This tube is the fourth moving stage of an air-raised mast, and is both a strut and the cylinder for the stage inside it: that stage's piston seals in a 54.4 mm bore at up to 3 bar. Outside, the tube slides through a bush of 58.2 mm bore with a 6.4 mm slit at the back, at 90 degrees, inside a larger tube of 62.4 mm bore, and it must not turn. Measured from its foot, a plug turned to suit is held by four 6 mm dowels at 10 mm height, at 45, 135, 225 and 315 degrees, and a collar is held by three M5 screws at 687 mm, at 30, 150 and 270 degrees, with its ledge at 695 mm; the worst bending moment is 80 N m, the air carries lint, and the yearly need is 150.

A seal needs a smooth, true bore, and the slit in the bush invites a key. Both come from one aluminium section, extruded with a rib and then cold drawn. The tube is 58 mm outside with a 1.8 mm wall. The rib is 6 mm wide and 1 mm high, and stays about 1 mm clear of the larger tube's bore.

Strength is ample. The hoop stress is 0.3 × 54.4 / (2 × 1.8) = 4.5 MPa, and 80 N m on a modulus of 4,330 mm³ gives 18 MPa.

The foot needs more thought, because the inner stage's seal has to enter there, past four dowel holes. The first 15 mm are bored 0.6 mm a side larger, and a 2.5 mm ramp leads to the running bore, so the seal never crosses a hole's edge. The dowel holes are reamed through tube and plug together, for a press fit, and the collar's three holes are 5.5 mm clearance.

The model, in build123d:

```python
"""Stage tube 4."""

from itertools import accumulate
from math import cos, radians, sin
from build123d import *

CLEAR = {4: 4.5, 5: 5.5, 6: 6.6, 8: 9, 10: 11, 12: 13, 16: 16.5, 22: 22.5}  # ISO 273 and panel holes
SEAT_PRESS = 0.02
SEAT_Z = 55
TUBE_D = (90, 82, 74, 66, 58, 50)
TUBE_WALL = 1.8  # cold drawn, the bore to H11
RIB_W = 6
RIB_H = 1
RIB_R = 0.4
BASE_TOP, STACK = 885, 22
DRAWN_OUT = (0, 349, 533, 533, 533, 505)
COLLAR_H = 20
COLLAR_LIP = 6
COLLAR_SCREW_Z = 6
COLLAR_ANGLES = (30, 150, 270)
RELIEF, RELIEF_L, RAMP_L, MOUTH_BREAK = 0.6, 15, 2.5, 0.3  # each tube's foot is bored out past its holes, and ramps to the bore: the seals' way in
SPIGOT_L = 26
TUBE_PIN_D = 6
PIN_Z = 10
PIN_ANGLES = (45, 135, 225, 315)
PIN_HOLE = TUBE_PIN_D - SEAT_PRESS
BLOCK_H = 25
PISTON_HEAD = 22
SOCKET_H = 108
SOCKET_BOLTS = (64, 96)
BORE = [d - 2 * TUBE_WALL for d in TUBE_D]
RISE = list(accumulate(DRAWN_OUT))
PISTON_H = PISTON_HEAD + SPIGOT_L
PISTON_Z = [SEAT_Z + BLOCK_H + SPIGOT_L + (i - 1) * PISTON_H + RISE[i] for i in range(6)]
TUBE_Z = [SEAT_Z + BLOCK_H] + [z + PISTON_HEAD for z in PISTON_Z[1:]]
SOCKET_Z = BASE_TOP + 4 * STACK + (STACK - COLLAR_H) + RISE[5]
TUBE_TOP = [BASE_TOP - COLLAR_LIP + i * STACK + RISE[i] for i in range(5)] + [SOCKET_Z + SOCKET_H]
TUBE_L = [top - z for top, z in zip(TUBE_TOP, TUBE_Z)]
DOWN = (Align.CENTER, Align.CENTER, Align.MAX)


def polar(r, angle):
    return r * cos(radians(angle)), r * sin(radians(angle))


def radial(angle, r, z):
    """A plane that looks outward from the z axis."""
    return Plane((*polar(r, angle), z), x_dir=(0, 0, 1), z_dir=(*polar(1, angle), 0))


def outline(corners, plane=Plane.XY, blend=fillet):
    """A sketch through corners (x, y), or (x, y, size) where the corner is blended."""
    with BuildSketch() as flat:
        with BuildLine():
            Polyline([c[:2] for c in corners], close=True)
        make_face()
        for x, y, size in (c for c in corners if len(c) == 3):
            blend(flat.vertices().sort_by_distance((x, y, 0))[0], size)
    return plane * flat.sketch


def half_section(*corners):
    """Half the section of a turned piece: corners (radius, z) or (radius, z, chamfer)."""
    return outline(corners, Plane.XZ, chamfer)


def drill(plane, d, depth, spots=((0, 0),)):
    """Holes into the face that lies on plane."""
    with Locations(*[plane * Pos(*spot) for spot in spots]):
        Cylinder(d / 2, depth, align=DOWN, mode=Mode.SUBTRACT)


def pin_mouths(i, z):
    """Where the pins enter a tube i whose foot is at z."""
    return [radial(angle, TUBE_D[i] / 2, z + PIN_Z) for angle in PIN_ANGLES]


def mouth_line(i):
    """The corners of the bore at the foot of tube i."""
    r = BORE[i] / 2 + RELIEF
    return (r + MOUTH_BREAK, 0), (r, MOUTH_BREAK), (r, RELIEF_L), (BORE[i] / 2, RELIEF_L + RAMP_L)


i = 4

r, length = TUBE_D[i] / 2, TUBE_L[i]
with BuildPart() as tube:
    with BuildSketch():
        Circle(r)
        if i:
            RectangleRounded(RIB_W, r + RIB_H, RIB_R, align=(Align.CENTER, Align.MIN))
        Circle(BORE[i] / 2, mode=Mode.SUBTRACT)
    extrude(amount=length)
    revolve(half_section((0, 0), *mouth_line(i), (0, RELIEF_L + RAMP_L)), Axis.Z, mode=Mode.SUBTRACT)
    for mouth in pin_mouths(i, 0):
        drill(mouth, PIN_HOLE, 2 * TUBE_WALL)
    if i < 5:
        for angle in COLLAR_ANGLES:
            drill(radial(angle, r, length + COLLAR_LIP - COLLAR_H + COLLAR_SCREW_Z), CLEAR[5], 2 * TUBE_WALL)
    else:
        for z in SOCKET_BOLTS:
            drill(radial(0, r, length - SOCKET_H + z), CLEAR[8], 2 * r)

result = tube.part
```
